A hand lever pulls a link, and this pin joins them. The lever's fork is 39 mm wide over two legs of 4 mm each. The link, 6 mm thick with an 8.0 mm eye, sits in the middle, with loose plastic spacers of 8.2 mm bore on both sides. Count everything from the fork's centre.

The pin must stay fast in the fork while the link swings on it through about a quarter turn at each stroke. It goes in from one side at final assembly, and nothing may stand out past the legs, since they run close inside a channel. The legs will be reamed to suit your pin, up to 8 mm.

A 250 N yank on the grip, 108 mm from the lever's pivot, reaches this pin at 34 mm: about 800 N. There is water and paper dust. Make 60 a year.

At 800 N across the fork the pin bends as a short beam: 800 × 35 / 4 = 7 N·m, or about 150 MPa at 7.8 mm diameter. Strength is easy; wear under the link decides. So it is stainless 420, turned, hardened and ground.

It is 39 mm long, flush with the legs, so it can't have a head or clips. Two press seats hold it instead. They are stepped: 8.04 mm in the near leg and 7.04 mm in the far one, for holes of 8 and 7 mm. The thin end passes the near leg freely, and each seat is pressed only through its own 4 mm of wall. A straight pin would have to be forced through both. The shoulder at the far leg stops it at the right depth.

Between the legs it is 7.8 mm, which gives the link's eye 0.2 mm of play to turn. Both ends are chamfered 0.5 mm.

CAD program (CadQuery, mm):

```python
"""Crank pin."""

import cadquery as cq

PRESS = 0.04
LEAD = 0.5  # lead-in chamfer
CRANK_PIN_D = 8
YOKE_W = 39
YOKE_T = 4

PIN_STEP, PIN_RELIEF = 1, 0.2

out, inside = YOKE_W / 2, YOKE_W / 2 - YOKE_T

# The ground diameters of a stepped pin, from the near end to the tip.
near = (CRANK_PIN_D + PRESS) / 2
middle = (CRANK_PIN_D - PIN_RELIEF) / 2
far = (CRANK_PIN_D - PIN_STEP + PRESS) / 2

profile = [
    (0, -out),
    (near - LEAD, -out),
    (near, -out + LEAD),
    (near, -inside),
    (middle, -inside),
    (middle, inside),
    (far, inside),
    (far, out - LEAD),
    (far - LEAD, out),
    (0, out),
]

result = cq.Workplane("XZ").polyline(profile).close().revolve(360, (0, 0), (0, 1))
```
